The shift fork of a gearbox with low, high and reverse slides on this fixed rail, which also gives the driver the feel of each gear.

All along the rail's axis, from the gearbox's middle:
- left support: 14 mm bore from 42 mm, open at the outer face at 72 mm;
- right support: the same bore from 42 mm, blind at 64 mm;
- belt pulley, removable: from 94 mm on the left, its rim covers nearly half of the rail's end;
- fork: 14.05 mm bore, 28 mm long;
- five resting places: 0, 14 and 28 mm to each side, for reverse, neutral, low, neutral and high;
- an 8 mm steel ball in the fork, pressed up against the rail's underside with 35 N.

The rail must stay put without leaking loads into the fork, and must come out again through the left side, although the far end can't be reached. It runs in oil.

A hard ball crosses the same places at every shift, so the rail is 16MnCr5, turned, case-hardened and ground. It is 135 mm long and ends 1 mm short of the end of the blind 14 mm bore.

Only the last 13 mm at the open side are 14.03 mm and press into the wall. The rest is 13.97 mm, so it slides through the fork and into the far support by hand, and the fork runs freely.

Five V-notches lie across the underside, 14 mm apart. Each is 1.8 mm deep with an angle of 120 degrees. The ball sinks 1.2 mm and rests on both flanks, so it centres the fork. The flat angle lets a push of about 25 N lift it out again. Between notches nearly 8 mm of full rail remains.

For removal, the outer end has an M8 thread that takes a puller screw. The belt pulley must come off first, as its rim stands in the rail's way.

The part in FreeCAD (millimetres):

```python
"""Shift rail. The notches in its underside hold reverse, neutral, low, neutral and high.

z runs to the left from the gearbox's middle, so reverse is at z = 28; the underside faces -y.
"""

import math
import FreeCAD as App
import Part
from FreeCAD import Vector

PRESS = 0.03
SHIFT_STEP = 14
ROOM_Y = 59
FACE_Y = 72
SHIFT_RAIL_D = 14
SHIFT_RAIL_END, PULLER_THREAD = 63, 12  # in a blind hole; an M8 screw in its outer end draws it
NOTCH_DEPTH, NOTCH_ANGLE = 1.8, 120
DETENT_GROOVES = [i * SHIFT_STEP for i in range(-2, 3)]


def outline(*points):
    """A flat face with the given corners."""
    return Part.Face(Part.makePolygon([*points, points[0]]))


def section(*corners):
    """Half the section of a round piece, as (radius, z)."""
    return outline(*(Vector(r, 0, z) for r, z in corners))


def tapped(d, depth, pitch):
    """A blind thread down from z = 0, with its core hole three pitches deeper."""
    core = (d - pitch) / 2
    return section((0, 0), (d / 2, 0), (d / 2, -depth), (core, -depth), (core, -depth - 3 * pitch), (0, -depth - 3 * pitch - core * 0.36))


def tapped_hole(d, depth, pitch):
    return tapped(d, depth, pitch).revolve(Vector(0, 0, 0), Vector(0, 0, 1), 360)


def pin_section(slip_d, tight_d, start, pressed):
    """A fixed pin in both flanks: a slip fit but for its outer end, which is pressed."""
    slip, tight = slip_d / 2, tight_d / 2
    return section(
        (0, start), (slip - 1.5, start), (slip, start + 1.5), (slip, pressed),
        (tight, pressed), (tight, FACE_Y - 0.5), (tight - 0.5, FACE_Y), (0, FACE_Y),
    )


SHIFT_RAIL = (SHIFT_RAIL_D - PRESS, SHIFT_RAIL_D + PRESS, -SHIFT_RAIL_END, ROOM_Y)

floor, half = NOTCH_DEPTH - SHIFT_RAIL_D / 2, (NOTCH_DEPTH + 1) * math.tan(math.radians(NOTCH_ANGLE / 2))
rail = pin_section(*SHIFT_RAIL).revolve(Vector(0, 0, 0), Vector(0, 0, 1), 360)
for z in DETENT_GROOVES:
    notch = outline(
        Vector(-SHIFT_RAIL_D, floor, z),
        Vector(-SHIFT_RAIL_D, floor - NOTCH_DEPTH - 1, z - half),
        Vector(-SHIFT_RAIL_D, floor - NOTCH_DEPTH - 1, z + half),
    )
    rail = rail.cut(notch.extrude(Vector(2 * SHIFT_RAIL_D, 0, 0)))
rail = rail.cut(tapped_hole(8, PULLER_THREAD, 1.25).translated(Vector(0, 0, FACE_Y)))

result = rail
Part.show(result)
```
